We need the floor of an indoor wall box, 3,000 a year, which also forms the bottom of its door frame; positions run from the centreline, the frame's front face and the underside. It joins a folded 1 mm shell, 250 mm wide and 150 deep, whose 25 mm frame uprights meet it in mitred corners, while a 1 kg door stands 2 mm above the frame, shuts on a stop 13 mm behind the front and turns on a 4.2 mm upright pin 85.5 mm left and 5.5 back, its heel sweeping a 14.6 mm radius. Three M25 cable entries lie 38 mm apart, the middle one on the centreline, and 80 back, a 20 mm round socket sits 70 left and 114 back with three M3 screws on a 15.5 mm radius, no gap may pass a 2.5 mm probe, and the piece may weigh 0.4 kg.

One piece has to close the box, carry the door's pin and take every cable, so I fold it from a single laser-cut blank of DC01. In 1 mm it holds about 45 cm³ of steel, 45 × 7.85 = 0.35 kg; 1.5 mm would exceed the 0.4 kg limit.

Three bends make the 25 mm front rail, a ledge for the pin and an 8 mm lip. The lip starts 13 mm behind the front and rises 6 mm behind the door's lower edge, so over most of its length the 2 mm gap has no straight way in. It stops 14 mm from the pin's axis, because at that depth the heel swings out to 12.5 mm. The rail's ends are cut at 45 degrees to meet the uprights.

The 4.5 mm pin hole begins only 1.25 mm from a bend, which would distort it, so it is drilled after folding. The entries are 25.3 mm and leave 12.7 mm of steel between them. The socket gets a 20.5 mm hole and three of 3.4 mm. The floor is powder coated once welded into the case.

The model, in FreeCAD:

```python
"""Floor."""

import math

import FreeCAD as App
import Part
from FreeCAD import Vector

WIDTH = 250
DEPTH = 150
SHEET = 1
FRAME = 25
RECESS = 13
LIP = 8
GAP = 2
DOOR_W = WIDTH - 2 * (FRAME + GAP)
HINGE_X = 12.5 - DOOR_W / 2
HINGE_Y = 5.5
PIN_HOLE = 4.5
SOCKET_AT = (-70, 114)
SOCKET_D = 20
SOCKET_R = 15.5
ENTRIES, ENTRY_D = [(x, 80) for x in (-38, 0, 38)], 25.3  # for a grommet or an M25 gland


def round_bends(sheet, corners, radius):
    """Round the edges along X that pass through the given (y, z) corners."""
    edges = [e for e in sheet.Edges
             if any(e.CenterOfMass.distanceToPoint(Vector(0, y, z)) < 0.001 for y, z in corners)]
    return sheet.makeFillet(radius, edges)


def both_sides(points):
    """The right half of an outline, followed by its mirror image."""
    return [*points, *[(-x, y) for x, y in reversed(points)]]


def outline(points):
    """A face within corners given either way round."""
    return Part.Face(Part.makePolygon([*points, points[0]]))


def end_panel():
    """Floor or roof with its frame rail; the lip ends clear of the door's heel."""
    bend = 2 * SHEET
    side, jamb = WIDTH / 2, WIDTH / 2 - FRAME
    lip_end = HINGE_X + 14

    section = [(DEPTH, 0), (0, 0), (0, FRAME), (RECESS, FRAME), (RECESS, FRAME + LIP),
               (RECESS + SHEET, FRAME + LIP), (RECESS + SHEET, FRAME - SHEET),
               (SHEET, FRAME - SHEET), (SHEET, SHEET), (DEPTH, SHEET)]
    panel = outline([Vector(-side, y, z) for y, z in section]).extrude(Vector(WIDTH, 0, 0))
    panel = round_bends(panel, [(0, 0), (0, FRAME), (RECESS + SHEET, FRAME - SHEET)], bend)
    panel = round_bends(panel, [(SHEET, SHEET), (SHEET, FRAME - SHEET), (RECESS, FRAME)], bend - SHEET)

    front = both_sides([(side, 0), (side, bend), (side - bend, bend), (jamb + bend, FRAME - bend),
                        (jamb + bend, FRAME + LIP)])
    panel = panel.common(outline([Vector(x, 0, z) for x, z in front]).extrude(Vector(0, DEPTH, 0)))

    panel = panel.cut(Part.makeBox(side, LIP, 3 * LIP,
                                   Vector(lip_end - side, RECESS - bend, FRAME - 1.5 * LIP)))
    panel = panel.removeSplitter()

    rear_corners = [e for e in panel.Edges
                    if e.CenterOfMass.y > DEPTH - 0.01 and abs(e.CenterOfMass.x) > side - 0.01]
    panel = panel.makeFillet(bend, rear_corners)

    return panel.cut(Part.makeCylinder(PIN_HOLE / 2, SHEET, Vector(HINGE_X, HINGE_Y, FRAME - SHEET)))


def floor_hole(x, y, radius):
    """Cutter for a round hole through the floor sheet."""
    return Part.makeCylinder(radius, 3 * SHEET, Vector(x, y, -SHEET))


holes = [floor_hole(x, y, ENTRY_D / 2) for x, y in ENTRIES]
socket_x, socket_y = SOCKET_AT  # GX20 flanged socket
holes.append(floor_hole(socket_x, socket_y, SOCKET_D / 2 + 0.25))
for angle in (30, 150, 270):
    a = math.radians(angle)
    holes.append(floor_hole(socket_x + SOCKET_R * math.cos(a), socket_y + SOCKET_R * math.sin(a), 3.4 / 2))

result = end_panel().cut(holes)
Part.show(result)
```
